A red 3 mm LED in the hinged cover of a fibre splicer lights the fibre ends for a microscope on the far side of them. This part holds that LED.

- Datum: the point where the fibres meet; x along the fibre, v toward the rear, w up, cover shut.
- The LED must point at the datum from 45° above, in the plane x = 0, with its base 25 to 30 mm away. Flange 3.8 across and 1 thick, overall length 5.2. Its legs and leads go off into the hollow above.
- The cover offers two bosses for 2.9 mm tapping screws at x ±11, v 18.5, ending at w 20.
- Room: x ±16.1 at w 20; the cover's rear wall at v 37.4 near w 2; a neighbouring plate ends at v 9.4; an electrode cap below reaches w 9 from v 12 to 29.
- 1,500 a year. An arc burns nearby, so the material must not feed a flame.

Aim matters here and load does not, so it is one moulding in flame-retardant PC-ABS that sets the lamp's angle without adjustment.

A 2 mm plate lies against the two bosses, with 3.2 mm screw holes. Between the screws a box 15 mm wide sinks to w 13, which leaves 4 mm over the electrode cap. Its front wall slopes at 45°, square to the line of sight, with a 3.1 mm hole for the LED. The wall is 2.3 mm thick and its inner face lies 26 mm from the fibre. The LED's 1 mm flange rests on it, so its base sits at 27 mm. The box is open at the top, so the lamp is glued in and its leads leave into the cover's hollow.

The plate ends 0.3 mm short of its neighbour. At the rear it turns down into an apron that ends at w 2. The walls draw straight out of the mould, but the LED's hole lies at 45° to the draw. The mould therefore needs a core pin that slides along the hole's axis and is pulled back before the part is ejected.

The model, in OpenSCAD:

```openscad
// Rear lamp holder, drawn in the splicer's own axes: y runs toward the front, so v = ARC_Y - y and w = z - ARC_Z.

$fn = 96;

DRAFT = 1.0;
WALL = 2.0;
PASSAGE = 3.2;
ARC_Y = -6.5;  // where the fibres meet
ARC_Z = 110.0;
LAMP_RIB = [5.0, -21.0, 1.2, 4.0];
CARRIER_X = 15.7;
CARRIER_Z = 128.0;
LAMP_SCREWS = [for (s = [1, -1]) [s * 11.0, -25.0]];
LAMP_REACH = 27.0;
LAMP_SEAT_D = 3.1;
LAMP_WALL = [1.0, 3.3];
REAR_HOLDER = [[-43.5, 112], [-40.5, 112], [-40.2, 125.4], [-38.3, CARRIER_Z], [-16.2, CARRIER_Z]];  // underside of the lamp holder
eps = 0.01;

top = CARRIER_Z + WALL;
back = [[-16.2, top], [-39, top], [-41.8, 126], [-42.1, 113.5], [-43.5, 113.5]];

// An outline (y, z) extruded along x, whose sides lean in by draft from the level of its root, up (way 1) or down (-1).
module web(corners, half, root, way, draft = 0.5) {
    lean = tan(draft);
    low = half + lean;
    high = half - 25 * lean;
    intersection() {
        rotate([90, 0, 90])
            linear_extrude(2 * half + 2, center = true)
                polygon(corners);
        rotate([90, 0, 0])
            linear_extrude(100, center = true)
                polygon([
                    [-low, root - way], [low, root - way],
                    [high, root + way * 25], [-high, root + way * 25]
                ]);
    }
}

// A rib under the plate, narrowing by draft towards its lower end.
module rib(x, y, width, height, depth) {
    narrowing = 2 * depth * tan(DRAFT);
    translate([x, y, CARRIER_Z + eps])
        mirror([0, 0, 1])
            linear_extrude(depth + eps, scale = [1 - narrowing / width, 1 - narrowing / height])
                square([width, height], center = true);
}

// A section (y, z) with a 45 degree end across the optical axis, and its other end at end_low and end_high.
function section(reach, end_low, end_high, low, high) = [
    for (z = [high, low]) [ARC_Y - (reach * sqrt(2) - z + ARC_Z), z],
    [end_low, low],
    [end_high, high]
];

// A box sunk into the holder's plate; the lamp sits in its sloping end.
module lamp_box(back, floor, half) {
    web(section(LAMP_REACH - LAMP_WALL[1], back, back + 1.4, floor, CARRIER_Z + eps),
        half, CARRIER_Z, -1, DRAFT);
}

module lamp_pocket(back, floor, half) {
    web(section(LAMP_REACH - LAMP_WALL[0], back + 2.4, back + 2.3, floor + 1.6, top + eps),
        half - 1.6, top, -1, DRAFT);
    // The lamp's hole, which points at the place where the fibres meet.
    translate([0, ARC_Y, ARC_Z])
        rotate([45, 0, 0])
            translate([0, 0, LAMP_REACH - 5])
                cylinder(d = LAMP_SEAT_D, h = 5);
}

difference() {
    union() {
        web(concat(REAR_HOLDER, back), CARRIER_X + 0.2, 110, 1);
        for (s = [1, -1])
            rib(s * LAMP_RIB[0], LAMP_RIB[1], LAMP_RIB[2], LAMP_RIB[3], 1);
        lamp_box(-41, 123, 7.5);
    }
    lamp_pocket(-41, 123, 7.5);
    for (screw = LAMP_SCREWS)
        translate([screw[0], screw[1], CARRIER_Z - eps])
            cylinder(d = PASSAGE, h = WALL + 2 * eps);
}
```
